The camera of a small drone hangs between two side pieces at the nose; this is the left one. Datum: x from the middle plane, y aft of the motors' centre, z above ground.

Your inner face is at x 11.5. Below, it stands on a plate at z 9.5, front edge y -129.2, with an M3 screw from beneath at x 14.5, y -120.7. Above, a plate from z 35.5 to 38.5, front edge y -129.4, takes an M3 screw at x 14.5, y -126. A 5 mm crossbar meets your inner face at y -152.3, z 7, on an M3 screw from outside. Behind you stands the video unit, its front at y -118.55, from z 21.5 to 34.5; stay clear of it.

The camera hangs in a soft insert that fills an opening you provide. Its M2 screws have 3.8 mm heads: one at y -134.2, z 28, the other 16 mm from it, swinging from 10 to 45° forward of straight down.

A landing knock brings 80 N upward at the crossbar. 2,000 a year.

The knock acts some 26 mm ahead of the upper screw, on a frame that is mostly opening. That asks for strong metal: 7075, milled from 6 mm thickness, enough to tap M3 into its edges.

The window is drawn round the screw heads' travel. Its lower edge at z 10 clears the lower head at 10° tilt, and its front edge leans with the swing to 45°. Metal runs all round it, so load can pass above and below the camera.

If the upper limb worked alone, the front pillar's head would be worst. It is 1.9 mm wide and lies 9 mm behind the crossbar: 80 x 9 / 2.9 = 250 MPa, against a yield near 500.

The step for the top plate stands 1.7 mm ahead of the plate's edge, because the cutter leaves a 1.6 mm radius in the corner. Both threads run right through their limbs. The lowest edge is at z 2, so the metal meets a stone before the camera does. The outer front edge is bevelled.

CAD program (OpenSCAD, mm):

```openscad
// Left cheek.

$fn = 96;
eps = 0.01;

PLATE = 3;
ARM_T = 7;
BELLY = 6.5;  // underside of the bottom plate, over the floor
DECK = BELLY + PLATE;
ARM_TOP = DECK + ARM_T;
CLAMP_TOP = ARM_TOP + PLATE;
SHORT_POST = 16;
CEILING = CLAMP_TOP + SHORT_POST;
ROOF = CEILING + PLATE;
M3_CLEAR = 3.2;
CORNER = 1.6;  // inside corners of routed and milled outlines
CHEEK_FOOT = [14.5, -120.7];
CHEEK_HEAD = [14.5, -126];
NOSE_Y = -129.4;
CHEEK_X = 11.5;
CHEEK_T = 6;
CHEEK_TAP = 6.6;
CHEEK_EDGE = [
    [-140, ROOF - 0.5], [NOSE_Y - 1.7, ROOF - 0.5], [NOSE_Y - 1.7, CEILING], [-119, CEILING],
    [-119, 27], [-124, 23], [-124, 15], [-117.5, 15], [-117.5, DECK],
    [NOSE_Y - 0.4, DECK], [-133, 8.3], [-134.5, 6], [-146, 6], [-148.5, 2], [-153, 2], [-156.8, 9]
];
CHEEK_WINDOW = [[-142, 31], [-123, 31], [-132.5, 10], [-149, 10], [-150.5, 13.5]];
BEVEL = 2;
BEVEL_OFF = 1;
BEVEL_RUN = [7, 24];
BAR = [-152.3, 7];

// Rounds the outside corners of an outline.
module round_outside(r) {
    offset(r = r) offset(delta = -r) children();
}

// Rounds the inside corners of an outline.
module round_inside(r) {
    offset(r = -r) offset(delta = r) children();
}

// Stands a side view up across the aircraft at x; its points are [y, z].
module side_view(x) {
    translate([x, 0, 0]) rotate([90, 0, 90]) children();
}

// The cheek's outline; the step that takes the top plate stands clear of it by its corner's radius.
module cheek_face() {
    round_outside(0.5) round_inside(CORNER) polygon(CHEEK_EDGE);
}

// The cutter that bevels the cheek's front edge, along a line just before it.
module bevel() {
    start = CHEEK_EDGE[len(CHEEK_EDGE) - 1];
    run = CHEEK_EDGE[0] - start;
    lean = atan2(run[1], run[0]);
    translate([start[0], start[1], -BEVEL - 0.5])
        rotate(lean)
            hull()
                for (s = BEVEL_RUN)
                    translate([s, BEVEL_OFF, 0])
                        cylinder(h = BEVEL + 1, r1 = BEVEL_OFF - 0.5, r2 = BEVEL + BEVEL_OFF + 0.5);
}

difference() {
    side_view(CHEEK_X)
        linear_extrude(CHEEK_T)
            difference() {
                cheek_face();
                round_outside(CORNER) polygon(CHEEK_WINDOW);
                translate(BAR) circle(d = M3_CLEAR);
            }

    side_view(CHEEK_X + CHEEK_T) bevel();

    // tapped holes for the top and bottom plates' screws
    translate([CHEEK_HEAD[0], CHEEK_HEAD[1], CEILING - CHEEK_TAP])
        cylinder(h = CHEEK_TAP + eps, r = 1.5);
    translate([CHEEK_FOOT[0], CHEEK_FOOT[1], DECK - eps])
        cylinder(h = CHEEK_TAP + eps, r = 1.5);
}
```
